This shaft runs in sea water and carries a thruster's propeller. A ring of magnets on its inner end is driven through a closed wall. Distances run outward from the ring's inner face.

- Magnet ring: bore 17.04 mm, 0 to 10 mm, bonded on.
- Two plain bushes, bore 10.1 mm, with flanges facing outward from each other: 16.5 to 26.5 mm and 36.5 to 46.5 mm. They take thrust on their flanges, 18 mm across.
- Clamped stack: thrust washer (bore 8.06 mm) from 47.8 mm inward by 1 mm, propeller sleeve (bore 8.03 mm) to 69.5 mm, lock washer to 71.5 mm, then an M6 nut at 2 N m.
- A 3 mm cross pin at 50 mm drives the sleeve.
- Thrust is 55 N, 98 N at peak, either way; torque is at most 1.3 N m, and the speed 3,200 rpm.
- Yearly need: 900.

Titanium grade 2 needs no coating against the sea, but it can't run bare in its bushes: at about 150 HV it scores and wears, here at 1.7 m/s. So once the shaft is turned and reamed, the journal and the collar's outer face are plasma-nitrided to at least 600 HV, then lightly polished. A cap over all beyond the journal keeps the hard, brittle skin off the thread, its relief and the pin's hole. The skin adds a few micrometres, which the 0.1 mm of play in the bushes takes up. The magnet ring is bonded on afterwards, since the heat would ruin it. All steps are turned, and the pin's hole is reamed in a jig.

The 10 mm journal ends in two stops. A 19 mm collar, 0.2 mm from the inner flange, takes astern thrust and also seats the magnet ring. The step down to 8 mm carries the thrust washer, 0.3 mm from the outer flange, for ahead thrust.

The nut clamps the stack against that same step, so the pin only drives. Its clamp force is 2,000 / (0.2 x 6) = 1,670 N. The weakest section is the thread relief, 4.6 mm across: 100 MPa, against a yield of about 275.

The pin's hole is 2.98 mm, for a press fit. The magnet seat is 17 mm across and bored out 12 mm wide and 12 mm deep, which saves 6 g.

CAD program (OpenSCAD, mm):

```openscad
// Propeller shaft. z runs outward, and the magnet ring's inner face, from which the brief measures, lies at z = -87.5.
// The wet shaft: hollow hub for the driven magnets, collar for astern thrust, journal, and an M6 end.
// The M6 nut clamps the propeller's sleeve and thrust washer on the journal's shoulder; the pin only drives.

$fn = 96;

BARRIER_Z = [-91.5, -77, -70];
DRIVE_CUP_MAGNETS = 10;
COUPLING_Z = -87.5;
DRIVEN_HUB_R = 8.5;
HUB_BORE = [12, 12];  // diameter, depth
WET_JOURNAL_R = 5;
PROP_SHAFT_R = 4;
BUSH_FLANGE_T = 1;
THRUST_WASHER_T = 1;
PROP_Z = [-39, -18.7];
DRIVE_PIN_Z = -37.5;
DRIVE_PIN_HOLE_D = 2.98;  // reamed
HUB_SLEEVE_PROUD = 0.7;
SHAFT_END_Z = -7;
eps = 1;

HUB_SLEEVE_Z = [PROP_Z[0] - HUB_SLEEVE_PROUD, PROP_Z[1] + HUB_SLEEVE_PROUD];
THRUST_WASHER_Z = HUB_SLEEVE_Z[0] - THRUST_WASHER_T;

collar = COUPLING_Z + DRIVE_CUP_MAGNETS;
thrust = BARRIER_Z[2] - BUSH_FLANGE_T - 0.2;
step = HUB_SLEEVE_Z[1] - 0.6;

// The half section (r, z) of the shaft, turned about z.
module turned_shaft() {
    rotate_extrude()
        polygon([
            // hub and its bore
            [0, COUPLING_Z + HUB_BORE[1]],
            [HUB_BORE[0] / 2, COUPLING_Z + HUB_BORE[1]],
            [HUB_BORE[0] / 2, COUPLING_Z],
            [DRIVEN_HUB_R - 0.5, COUPLING_Z],
            [DRIVEN_HUB_R, COUPLING_Z + 0.5],
            [DRIVEN_HUB_R, collar],
            // collar
            [DRIVEN_HUB_R + 1, collar],
            [DRIVEN_HUB_R + 1, thrust - 0.5],
            [DRIVEN_HUB_R + 0.5, thrust],
            // journal
            [WET_JOURNAL_R, thrust],
            [WET_JOURNAL_R, THRUST_WASHER_Z - 0.1],
            [WET_JOURNAL_R - 0.1, THRUST_WASHER_Z],
            // propeller seat
            [PROP_SHAFT_R, THRUST_WASHER_Z],
            [PROP_SHAFT_R, step - 0.4],
            [PROP_SHAFT_R - 0.4, step],
            // undercut and M6 end
            [2.3, step],
            [2.3, step + 2],
            [3, step + 2],
            [3, SHAFT_END_Z - 0.7],
            [3 - 0.7, SHAFT_END_Z],
            [0, SHAFT_END_Z]
        ]);
}

module drive_pin_hole() {
    translate([0, 0, DRIVE_PIN_Z])
        rotate([90, 0, 0])
            cylinder(d = DRIVE_PIN_HOLE_D, h = 2 * (PROP_SHAFT_R + eps), center = true);
}

// The journal and the collar's outer face are plasma-nitrided to at least 600 HV and polished, with all beyond the journal capped
difference() {
    turned_shaft();
    drive_pin_hole();
}
```
